A dust roller trails behind our robot and must ride up over thresholds. Design the arm on its right side, one per robot, 20 a year.

Datum: the pivot's centre, on the outer face of a fixed hanger.
- Two fixed sleeves, 8 mm across, stand on that face: one at the pivot, one 46 mm behind it at the same height. A retainer leaves 3.4 mm between itself and the hanger.
- The arm swings from level to 10° up about the first sleeve; the second must end the travel both ways.
- The roller's housing has a flat face 0.2 mm outboard of the hanger's, with screw holes for 2.9 mm screws 83 and 98 mm behind the pivot, 2 mm below it.
- A ball foot's upright M6 stem stands 55 mm behind and 29 mm outboard. Its thread runs from 2 mm below to 28 mm above the pivot, and two nuts set its height.

The whole carrier weighs about 1 kg, shared by two arms.

The arm fills a 3.4 mm gap and must swing freely in it, so 3 mm sheet is right: 0.2 mm of play on each face. I laser-cut it from 5052-H32, which bends without cracking, and bend one tab.

The pivot's hole is 8.3 mm. Round the second sleeve runs a curved slot, also 8.3 mm wide, on a 46 mm radius. Its ends stop the arm at 0 and 10°, so no separate stop is needed. The arm is 25 mm deep there, which leaves about 4 mm of metal below the slot and nearly 5 above. Round the pivot it widens to 38 mm.

The ball foot needs a level seat outboard, so a 24 mm wide tab is bent outward with an inside radius of 4 mm. It lies 15 to 18 mm above the pivot, within the stem's thread, with room for a nut on each side. At 5 N an arm, strength isn't in question.

The part in CadQuery (millimetres):

```python
"""Right roller arm. X points forward, y to the robot's left, z up.
The origin is on the floor under the robot's middle; the brief's datum, the pivot's centre on the hanger's outer face, lies at (-114, -153, 32)."""

import math
import cadquery as cq

CARRIER_Y, CARRIER_T, CARRIER_PLAY, CARRIER_LIFT = 150, 3, 0.2, 10
ARM_Y = CARRIER_Y + CARRIER_T + CARRIER_PLAY
CARRIER_PIVOT, CARRIER_SPAN = (-114, 32), 46
NECK_SCREWS = [(-212, 30), (-197, 30)]
FOOT_AT, FOOT_TAB_Z = (-169, 182), 50
SLEEVE_D = 8
CLEAR = {3: 3.4, 4: 4.5, 5: 5.5, 6: 6.6, 10: 10.5}


def around_pivot(radius, angle):
    """The point at this radius and angle about the carrier's pivot."""
    a = math.radians(angle)
    return (x0 + radius * math.cos(a), z0 + radius * math.sin(a))


side = -1

y, z, (x0, z0) = ARM_Y + CARRIER_T / 2, FOOT_TAB_Z - CARRIER_T / 2, CARRIER_PIVOT
ease = math.degrees(0.15 / CARRIER_SPAN)
plate = cq.Workplane("XZ", origin=(0, side * y, 0))

# the upright plate, with its round head at the pivot
left = NECK_SCREWS[0][0] - 10
arm = (
    plate.center((left + x0) / 2, (16 + 41) / 2)
    .rect(x0 - left, 41 - 16)
    .extrude(CARRIER_T / 2, both=True)
    .edges("|Y")
    .fillet(3)
)
arm = arm.union(plate.moveTo(x0, z0).circle(19).extrude(CARRIER_T / 2, both=True))
arm = arm.cut(plate.moveTo(x0, z0).circle(SLEEVE_D / 2 + 0.15).extrude(CARRIER_T, both=True))

# the slot ends the lift both ways
start, end = 180 + ease, 180 + CARRIER_LIFT - ease
middle = (start + end) / 2
inner = CARRIER_SPAN - (SLEEVE_D + 0.3) / 2
outer = CARRIER_SPAN + (SLEEVE_D + 0.3) / 2
slot = (
    plate.moveTo(*around_pivot(outer, start))
    .threePointArc(around_pivot(outer, middle), around_pivot(outer, end))
    .tangentArcPoint(around_pivot(inner, end), relative=False)
    .threePointArc(around_pivot(inner, middle), around_pivot(inner, start))
    .tangentArcPoint(around_pivot(outer, start), relative=False)
    .close()
    .extrude(CARRIER_T, both=True)
)
arm = arm.cut(slot)

# the foot's tab, bent outwards from the plate's top edge
r = CARRIER_T + 1
y_in, y_out = side * ARM_Y, side * (ARM_Y + CARRIER_T)
y_end = side * (FOOT_AT[1] + 10)
y_bend = y_out + side * r
z_low = FOOT_TAB_Z - CARRIER_T
z_bend = z_low - r
tab = (
    cq.Workplane("YZ", origin=(FOOT_AT[0] - 12, 0, 0))
    .moveTo(y_in, 40)
    .lineTo(y_in, z_bend)
    .tangentArcPoint((y_bend, FOOT_TAB_Z), relative=False)
    .lineTo(y_end, FOOT_TAB_Z)
    .lineTo(y_end, z_low)
    .lineTo(y_bend, z_low)
    .tangentArcPoint((y_out, z_bend), relative=False)
    .lineTo(y_out, 40)
    .close()
    .extrude(24)
)
arm = arm.union(tab)

# screw holes for the foot and the neck
arm = arm.cut(
    cq.Workplane("XY", origin=(FOOT_AT[0], side * FOOT_AT[1], z))
    .circle(CLEAR[6] / 2)
    .extrude(8, both=True)
)
arm = arm.cut(plate.pushPoints(NECK_SCREWS).circle(CLEAR[3] / 2).extrude(CARRIER_T, both=True))

result = arm
```
